This facing shows the customer's orange on the left flank of each of three white ABS hoods on a picking robot, where people on the floor look up at it. The flank is a hollow cylinder of 1000 mm radius with its axis upright; measured along it from the middle of an arm slot, it runs from 29 mm to 398 mm, and in height from -83 to 209 mm about the shoulder axis at the slot, tapering to between -2 and 100 mm at the far end, with edges rounded to 10 mm except the one at the slot, which is left plain. It carries no load, but it is wiped down often and warms with the hood by about 20 K, and 600 are needed a year.

Orange ABS sheet gives the colour all through, so a scratch does not show white, and it grows with the ABS hood when both warm up. The sheet is 1.5 mm thick, cut to outline and curved hot. Its back is formed to 999.9 mm radius, which leaves 0.1 mm for adhesive on the 1000 mm flank; a flat panel would keep pulling at the bond.

The panel starts 30 mm from the slot's middle, 1 mm inside the flank's edge, and is 329 mm long, so it ends about 39 mm short of the nose. It stands from height -34 to 161 at the slot and narrows between slanting edges toward the nose, as the flank does. That keeps it off the hood's rounded edges.

The four corners away from the slot have radii of 30 to 70 mm, so a cloth finds no point to lift there. The two at the slot, at heights -34 and 161, are rounded to 10 mm: left square, they would stand 1.6 mm proud of the flank as points that a cloth can catch and peel. The panel stands proud with its own edge, and the hood needs no recess.

The part in FreeCAD (millimetres):

```python
"""Left panel. A facing that stands proud of the hood with its own edge, curved to the flank.

x starts at the panel's edge by the slot, 30 mm from the slot's middle; y is the height about the shoulder axis, and z points away from the hood.
"""

import math
import FreeCAD as App
import Part
from FreeCAD import Vector

FLANK_R = 1000
PANEL_T = 1.5
PANEL_GLUE = 0.1
PANEL_TOP = 161
PANEL_BOTTOM = -34
PANEL_SLOT_R = 10  # the two corners at the slot
PANEL_CORNERS = [(203, PANEL_TOP, 70), (329, 92, 35), (329, 41, 35), (255, PANEL_BOTTOM, 30)]  # along the flank, height, radius


def rounded(corners):
    """A face through corners (x, y) or (x, y, radius)."""
    points = [Vector(c[0], c[1], 0) for c in corners]
    bends = []  # the points where the outline enters, rounds and leaves each corner
    for i, corner in enumerate(corners):
        p = points[i]
        if len(corner) > 2:
            r = corner[2]
            u = (points[i - 1] - p).normalize()
            v = (points[(i + 1) % len(points)] - p).normalize()
            half = u.getAngle(v) / 2
            start = p + u * (r / math.tan(half))
            middle = p + (u + v).normalize() * (r / math.sin(half) - r)
            end = p + v * (r / math.tan(half))
            bends.append((start, middle, end))
        else:
            bends.append((p,))
    edges = []
    for i, bend in enumerate(bends):
        edges.append(Part.LineSegment(bends[i - 1][-1], bend[0]).toShape())
        if len(bend) > 1:
            edges.append(Part.Arc(*bend).toShape())
    return Part.Face(Part.Wire(edges))


radius = FLANK_R - PANEL_GLUE
touch = (PANEL_CORNERS[0][0] + PANEL_CORNERS[1][0]) / 2  # the outline is laid on where its corners are


def on_flank(r, angle):
    return Vector(r * math.sin(angle), PANEL_BOTTOM - 10, radius - r * math.cos(angle))


# the curved sheet, from x = 0 to beyond the outline
sweep = 0.4  # radians
inner = radius - PANEL_T
profile = Part.Wire([
    Part.Arc(on_flank(radius, 0), on_flank(radius, sweep / 2), on_flank(radius, sweep)).toShape(),
    Part.LineSegment(on_flank(radius, sweep), on_flank(inner, sweep)).toShape(),
    Part.Arc(on_flank(inner, sweep), on_flank(inner, sweep / 2), on_flank(inner, 0)).toShape(),
    Part.LineSegment(on_flank(inner, 0), on_flank(radius, 0)).toShape(),
])
sheet = Part.Face(profile).extrude(Vector(0, PANEL_TOP - PANEL_BOTTOM + 20, 0))

outline = rounded([(-20, PANEL_TOP), *PANEL_CORNERS, (-20, PANEL_BOTTOM)])
cutter = outline.translated(Vector(0, 0, -60)).extrude(Vector(0, 0, 120))
tilt = App.Placement(Vector(0, 0, radius), App.Rotation(Vector(0, 1, 0), -math.degrees(touch / radius)))
shift = App.Placement(Vector(-touch, 0, -radius), App.Rotation())
panel = sheet.common(cutter.transformed((tilt * shift).toMatrix()))

# only the corners at the slot run along z
slot_corners = [e for e in panel.Edges if e.BoundBox.XMax < 0.01 and e.BoundBox.YLength < 0.01]
result = panel.makeFillet(PANEL_SLOT_R, slot_corners)
Part.show(result)
```
